At the front of a water cannon one piece must hold the sensor head on the nozzle and carry a screen in front of the jet. Measured along the jet from the tilt axis, the sensor head ends in a flat face at 249 mm with a 24 mm bore; the nozzle comes through it with an M22 x 1.5 thread from 251.5 mm and ends at 266 mm. The screen is a honeycomb disc 32.3 mm across, with a band 0.6 mm thick; its rear lies at 269 mm, and a cap with an M34 x 1.5 thread from 258 to 265.5 mm presses it back. A sensor window, its lower edge 25 mm above the jet line, must stay clear. It is wet in use, and is taken off with a spanner for service. Yearly need: 1,500.

The tip is a nut with a second thread outside. Its rear face, 29 mm across and 27 mm over the flats, bears on the sensor head round the 24 mm bore and clamps it as the M22 thread draws up. Two flats 27 mm apart take the spanner. They lie next to that face and stay free when the cap is on. Sensor head and cap leave 9 mm between them, and common 27 mm jaws are thicker, so it must be a thin spanner.

In front, the M34 thread carries the cap. The body then runs on to 269 mm as a rim 32 mm outside and 29 mm inside. The screen's band rests on it, while the cells over the jet stay open. The bore widens to 29 mm from 262 mm, so the nozzle's end stands free. A 26 mm waist separates flats and outer thread.

The largest diameter is 34 mm, which leaves 8 mm below the window. It is turned from 6061 with both threads cut in one chucking, so the screen sits square to the nozzle. Bare 6061 stands the wet.

The part in build123d (millimetres):

```python
"""Nozzle tip."""

from functools import cache
from build123d import *

FOOT_D = 88
TIP_THREAD, TIP_NECK, TIP_AF, TIP_WAIST, TIP_ROOM = 22, 30, 27, (26, 255.5, 258.5), (29, 262)
REACH = 274
TIP_CAP_THREAD, TIP_CAP_END, TIP_LIP = 34, 265.5, (31, 1)  # the cap's lip holds the screen
SCREEN_T = 4
SCREEN_AT = REACH - TIP_LIP[1] - SCREEN_T
HEAD_FRONT = 249
UP = (Align.CENTER, Align.CENTER, Align.MIN)
TIP_OUT = [(TIP_NECK - 1, HEAD_FRONT), (TIP_NECK, HEAD_FRONT + 0.5), (TIP_NECK, TIP_WAIST[2]), (TIP_CAP_THREAD, TIP_WAIST[2]), (TIP_CAP_THREAD, TIP_CAP_END - 1.5),
           (TIP_CAP_THREAD - 2, TIP_CAP_END - 0.5), (TIP_CAP_THREAD - 2, SCREEN_AT)]
TIP_IN = [(TIP_THREAD, HEAD_FRONT), (TIP_THREAD, TIP_ROOM[1]), TIP_ROOM, (TIP_ROOM[0], SCREEN_AT)]


def polygon(points, plane=Plane.XY, inset=0, radius=0):
    with BuildSketch(plane) as sketch:
        Polygon(*points, align=None)
        if inset:
            offset(amount=-inset, kind=Kind.INTERSECTION)
        if radius:
            fillet(sketch.vertices(), radius)
    return sketch.sketch


def turned(outside, inside=None):
    """The section of a round piece, to be revolved about z."""
    inside = inside or [(0, outside[0][1]), (0, outside[-1][1])]
    return polygon([(d / 2, z) for d, z in outside + inside[::-1]], Plane.XZ)


def groove(d, start, end, depth=8):
    """A turned groove down to diameter d; a negative depth lies in a bore."""
    outer, inner = max(d, d + depth), min(d, d + depth)
    revolve(turned([(outer, start), (outer, end)], [(inner, start), (inner, end)]), Axis.Z, mode=Mode.SUBTRACT)


def flats(across, start, end, turn=0):
    """Two spanner flats, facing y unless turned."""
    with Locations(Rot(0, 0, turn)), Locations(*[(0, way * (across / 2 + 10), start) for way in (-1, 1)]):
        Box(FOOT_D, 20, end - start, align=UP, mode=Mode.SUBTRACT)


@cache
def make_nozzle_tip():
    """Clamps the sensor head against the barrel's end, and carries the screen."""
    with BuildPart() as part:
        revolve(turned(TIP_OUT, TIP_IN), Axis.Z)
        groove(*TIP_WAIST)
        flats(TIP_AF, HEAD_FRONT, TIP_WAIST[1])
    return part.part


result = make_nozzle_tip()
```
